Wires cross the hinge of a folding drone arm, and metal edges must not cut them. One guide sits in each half of the joint, facing the other.

Take x from the butting face into the half, and y towards the hinge axis, which stands upright at x = 0, y = 10.5 mm.

- Two 4 mm power wires and a 2.5 mm lead lie one above the other, 10.5 mm high in all.
- The arm folds 130°. No wire may bend tighter than a 20 mm radius.
- The metal has a slot 11 mm high, and a seat at x = 12 in a 30.2 mm bore centred on y = 0. From x = 10 to the seat the slot ends at y = 11.5, with 3.2 mm corners; nearer the butting face it is open towards the hinge.
- A tube of 27 or 28 mm bore follows at x = 13.
- The wires carry plugs already, so they can't be threaded through a small hole.
- Yearly need: 400.

The wires must keep a gentle curve from the straight arm to the folded one. That asks for a curved funnel with thin walls, which sinters well in PA12 and would be awkward to machine.

The throat is 4.8 mm wide and lies 25 to 29 mm behind the butting face. From there one wall curves away towards the hinge at a radius of 19.6 mm. A 4 mm wire lying on it has its centre at 21.6 mm, above the 20 mm limit. Inside, the passage is 10.8 mm high, so the stacked wires can slide.

A 1 mm flange of 29.8 mm diameter fills the space between seat and tube, which traps the guide. A lip reaches forward into the metal's slot and covers its edge.

Since the plugs are already on, a 4.2 mm slit runs the whole length on the side away from the hinge. Each wire is laid in sideways through it.

CAD program (CadQuery, mm):

```python
"""Wire guide. Its flange lies between the socket's seat and the tube, and its lip covers the metal's edge. The sleeved wires are laid in through the slit.
They are bonded only in the throat of the half on the drone's frame; in the folding half's they stay free, and draw on slack that lies in waves in its tube."""

import math

import cadquery as cq

TUBE_D = 30
NOSE_L = 12
WAY_W = 11
WAY_Y = 11.5
WAY_DEEP = 10
RELIEF_R = 3.2
GUIDE_AT, GUIDE_END, GUIDE_T, BEND_R = 25, 29, 1, 22  # led at GUIDE_AT in both halves, the wires bend to BEND_R
THROAT, GUIDE_SLIT = 4.8, 4.2  # the wires slide in the folding half's throat as the arm folds


def trumpet(start, wall):
    """In plan, the room that the wires sweep from the straight arm to the folded one, grown by a wall."""
    half = THROAT / 2 + wall
    mouth = BEND_R - math.sqrt((BEND_R - half) ** 2 - (GUIDE_AT - start) ** 2)
    return (
        cq.Workplane("XY")
        .moveTo(start, -half)
        .lineTo(GUIDE_END, -half)
        .lineTo(GUIDE_END, half)
        .lineTo(GUIDE_AT, half)
        .tangentArcPoint((start, mouth), relative=False)
        .close()
    )


high, lip = WAY_W / 2 - 0.1, WAY_DEEP - 0.6

flange = cq.Workplane("YZ", origin=(NOSE_L, 0, 0)).circle(TUBE_D / 2 - 0.1).extrude(GUIDE_T)
nose = (
    cq.Workplane("YZ", origin=(lip, WAY_Y / 2, 0))
    .rect(WAY_Y - 0.4, WAY_W - 0.4)
    .extrude(NOSE_L - lip)
    .edges("|X")
    .fillet(RELIEF_R)
)
slit = cq.Workplane("YZ").center(-TUBE_D / 2, 0).rect(TUBE_D, GUIDE_SLIT).extrude(GUIDE_END)

result = (
    flange
    .union(trumpet(NOSE_L, GUIDE_T).extrude(high + GUIDE_T, both=True))
    .union(nose)
    .cut(trumpet(lip - 1, 0).extrude(high, both=True))
    .cut(slit)
)
```
